- Lifts a cable conduit's bend off the hub of a robot joint, so that the cables inside have more straight length to twist in.
- Two per robot, 600 a year.
- Datum: the hub's face, with a 40 mm cable hole and four M6 threads on 82. The spot face is 100 mm across.
- The cables, a 16 mm bundle, are held 350 mm below this face and twist up to 160° each way. They bear 450° a metre.
- A rubber grommet, 52 by 8 mm, must grip them at the upper end.
- On top: the bend's flange, 96 mm across and 8 mm thick, with matching holes. Two posts with M10 studs, 25 mm long, stand on it 36 mm either side of centre.
- The inside holds air at up to 0.7 bar.

Gripped at the hub's face, the cables would twist 160 / 0.35 = 457° a metre, just too much. A riser 40 mm high, with the grommet let in 7 mm from the top, gives 383 mm and about 420° a metre.

The grommet is 8 mm thick and its seat only 7 deep, so the bend's flange squeezes it by 1 mm onto the cables. Below the seat the bore stays at 40 mm, as in the hub.

The outside is 96 mm, to match the flange and sit in the spot face. Four plain 6.6 mm holes run right through, so the same long screws hold bend and riser on the hub. Between them are two M10 threads, 20 mm deep. The posts' studs reach 17 mm into them once they are through the flange. No hole opens into the bore, and both ends are set in liquid gasket, since bare metal faces would let the air out.

It is a thick ring with flat ends, so I turn it from aluminium hollow bar and drill it in a jig.

The part in FreeCAD (millimetres):

```python
"""Hub riser."""

import math
import FreeCAD as App
import Part
from FreeCAD import Vector


def polar(radius, angle, centre=(0, 0)):
    return centre[0] + radius * math.cos(math.radians(angle)), centre[1] + radius * math.sin(math.radians(angle))


def bolt_circle(diameter, count, start=0, centre=(0, 0)):
    return [polar(diameter / 2, start + 360 * k / count, centre) for k in range(count)]


PITCH = {3: 0.5, 4: 0.7, 5: 0.8, 6: 1, 8: 1.25, 10: 1.5, 12: 1.75, 14: 2, 16: 2, 20: 2.5}
CLEAR = {3: 3.4, 4: 4.5, 5: 5.5, 6: 6.6, 8: 9, 10: 11, 12: 13.5, 14: 15.5, 20: 22}
LEAD = 0.5  # lead-in chamfer
CLAMP_SCREWS = [(0, 36), (0, -36)]
HUB_POST_STUD = 10
HUB_HOLE = 40
HUB_FLANGE = 96
HUB_SCREWS = bolt_circle(82, 4, 45)
RISER = 40
GROMMET = 52
GROMMET_SUNK = 7
HUB_RISER = [
    (HUB_HOLE / 2, 0, 1),
    (HUB_FLANGE / 2, 0, LEAD),
    (HUB_FLANGE / 2, RISER, LEAD),
    (GROMMET / 2, RISER, LEAD),
    (GROMMET / 2, RISER - GROMMET_SUNK),
    (HUB_HOLE / 2, RISER - GROMMET_SUNK, 1),
]


def chamfered(profile):
    """The corners of a closed profile; (r, z, c) is a corner that is broken by c."""
    points = []
    for k, (r, z, *size) in enumerate(profile):
        for other in (profile[k - 1], profile[(k + 1) % len(profile)]) if size else ():
            t = size[0] / math.dist((r, z), other[:2])
            points.append((r + (other[0] - r) * t, z + (other[1] - z) * t))
        if not size:
            points.append((r, z))
    return points


def revolved(profile):
    points = [Vector(r, 0, z) for r, z in chamfered(profile)]
    face = Part.Face(Part.makePolygon(points + points[:1]))
    return face.revolve(Vector(0, 0, 0), Vector(0, 0, 1), 360)


def tapped_hole(d, depth):
    r, point = d / 2, math.tan(math.radians(31))
    core, drilled = r - PITCH[d] / 2, depth + 3 * PITCH[d]
    return revolved([(0, 1), (r, 1), (r, -depth), (core, -depth), (core, -drilled), (0, -drilled - core * point)])


holes = [Part.makeCylinder(CLEAR[6] / 2, RISER + 2, Vector(x, y, -1)) for x, y in HUB_SCREWS]
holes += [tapped_hole(HUB_POST_STUD, 20).translated(Vector(x, y, RISER)) for x, y in CLAMP_SCREWS]

result = revolved(HUB_RISER).cut(holes)
Part.show(result)
```
